What the user touches to fold the ladder is this cap, so it must be easy to find and comfortable to pull. It sits on a steel tongue 4 mm thick, 6 mm deep towards the rail and 20 mm long, which points down and leans 6 degrees away from the rail. The tongue's edge towards the rail has a round notch, 1 mm deep and 4 mm across, 14 mm below its top. Datum: the tongue's top, on its centreline.

The rail's face is 5.5 mm behind the datum. A fingertip must get in behind the cap from below, and the next part down starts 58 mm under the datum. The pull is about 18 N and may reach 50 N, away from the rail, with wet or gloved hands. The cap must never slide off. Quantity: 60,000 a year.

A fingertip needs about 14 mm between cap and rail, and the tongue leaves much less. So the cap makes the room itself. Its face flares outward by 3 mm at the lower end, and the side towards the rail is cut away at 26 degrees. It is 26 mm wide and 42 mm long, which leaves 16 mm below it for the finger to come in.

It is moulded in blue PA6, tough enough for the pull and easy to spot. Behind a 2.2 mm face it is hollow, apart from a central post with the socket. Three shallow grooves across the face help a wet thumb.

The socket is 0.08 mm smaller than the tongue both ways, so the cap presses on without rattling. Friction alone won't hold it for years, so the post is heat-staked from the rail's side: a hot tool pushes plastic into the tongue's notch, and that lump has to shear before the cap can slide off.

CAD program (FreeCAD, mm):

```python
"""Trigger cap."""

import math

import FreeCAD as App
import Part
from FreeCAD import Vector

DRAFT = 1
TRIGGER_T = 4
TONGUE_W = 6
TONGUE_L = 20
STAKE_AT, STAKE_R, STAKE_IN = 14, 2.5, 1  # the cap is heat-staked into a notch of the tongue
THUMB_W = 26
THUMB_L = 42
THUMB_T = 10
THUMB_FLARE = 3


def prism(points, along):
    """The closed polygon through the points, extruded."""
    return Part.Face(Part.makePolygon(points + points[:1])).extrude(along)


def drafted(width, length, radius, top, draft=DRAFT):
    """A rounded block with drafted walls, hanging from y = top."""
    height = 2 * THUMB_T
    lean = height * math.tan(math.radians(draft))
    x, y = width / 2, length / 2
    cx, cy = x - radius, y - radius  # the axes of the corners
    across = prism(
        [Vector(-x, -cy, 0), Vector(x, -cy, 0), Vector(x - lean, -cy, height), Vector(lean - x, -cy, height)],
        Vector(0, 2 * cy, 0),
    )
    lengthwise = prism(
        [Vector(-cx, -y, 0), Vector(-cx, y, 0), Vector(-cx, y - lean, height), Vector(-cx, lean - y, height)],
        Vector(2 * cx, 0, 0),
    )
    corners = []
    for px, py, angle in [(cx, cy, 0), (-cx, cy, 90), (-cx, -cy, 180), (cx, -cy, 270)]:
        corner = Part.makeCone(radius, radius - lean, height, Vector(0, 0, 0), Vector(0, 0, 1), 90)
        corner.Placement = App.Placement(Vector(px, py, 0), App.Rotation(Vector(0, 0, 1), angle))
        corners.append(corner)
    block = across.multiFuse([lengthwise] + corners).removeSplitter()
    return block.translated(Vector(0, top - length / 2, -THUMB_T / 2))


def thumb_side(inset=0):
    """What lies under the trigger cap's face, which flares out at its end."""
    face = THUMB_T / 2 - inset
    outline = [(5, face), (9 - THUMB_L, face), (-9 - THUMB_L, face + 2 * THUMB_FLARE), (-9 - THUMB_L, -THUMB_T), (5, -THUMB_T)]
    side = prism([Vector(-THUMB_W, y, z) for y, z in outline], Vector(2 * THUMB_W, 0, 0))
    bend = Vector(0, 9 - THUMB_L, face)
    edge = min(side.Edges, key=lambda e: e.CenterOfMass.distanceToPoint(bend))
    return side.makeFillet(8, [edge])


def is_wall(face):
    u0, u1, v0, v1 = face.ParameterRange
    return abs(face.normalAt((u0 + u1) / 2, (v0 + v1) / 2).z) < 0.1


def thumb_body():
    """The trigger cap's outside: z = 0 through the tongue, y up the rail."""
    body = drafted(THUMB_W, THUMB_L, 3, 0).common(thumb_side())
    rim = [
        e
        for f in body.Faces
        if is_wall(f)
        for e in f.Edges
        if min(v.Z for v in e.Vertexes) > 0
    ]
    body = body.makeFillet(1.2, rim)
    grooves = [
        Part.makeBox(16, 2.5, 1.2, Vector(-8, 2 - THUMB_L / 2 + dy - 1.25, THUMB_T / 2 - 0.6))
        for dy in (-10, 0, 10)
    ]
    return body.cut(Part.makeCompound(grooves))


def tongue_socket():
    t, w, length = TRIGGER_T - 0.08, TONGUE_W - 0.08, TONGUE_L + 0.5
    return Part.makeBox(t, length, w, Vector(-t / 2, -length, -w / 2))


def stake(face):
    """The round of the stake that stands on z = -face."""
    half = math.sqrt(STAKE_R**2 - (STAKE_R - STAKE_IN) ** 2)
    start = Vector(-TRIGGER_T / 2, -STAKE_AT - half, -face)
    middle = Vector(-TRIGGER_T / 2, -STAKE_AT, STAKE_IN - face)
    end = Vector(-TRIGGER_T / 2, -STAKE_AT + half, -face)
    outline = Part.Wire([Part.Arc(start, middle, end).toShape(), Part.makeLine(end, start)])
    return Part.Face(outline).extrude(Vector(TRIGGER_T, 0, 0))


staked = True

# open at the end, for a fingertip
hollow = (
    drafted(THUMB_W - 4, THUMB_L + 4, 1.5, -2)
    .cut(drafted(TRIGGER_T + 4, 2 * TONGUE_L + 5, 2, TONGUE_L + 2.5, -DRAFT))
    .common(thumb_side(2.2))
)
slope = prism(
    [Vector(0, 0, 0), Vector(0, -THUMB_L, 0), Vector(0, -THUMB_L, THUMB_L * math.tan(math.radians(26)))],
    Vector(2 * THUMB_W, 0, 0),
).translated(Vector(-THUMB_W, -TONGUE_L - 3, -THUMB_T / 2))

cap = thumb_body().cut(hollow).cut(slope).cut(tongue_socket())
if staked:
    cap = cap.fuse(stake(TONGUE_W / 2)).cut(stake(THUMB_T / 2))

result = cap.removeSplitter()
Part.show(result)
```
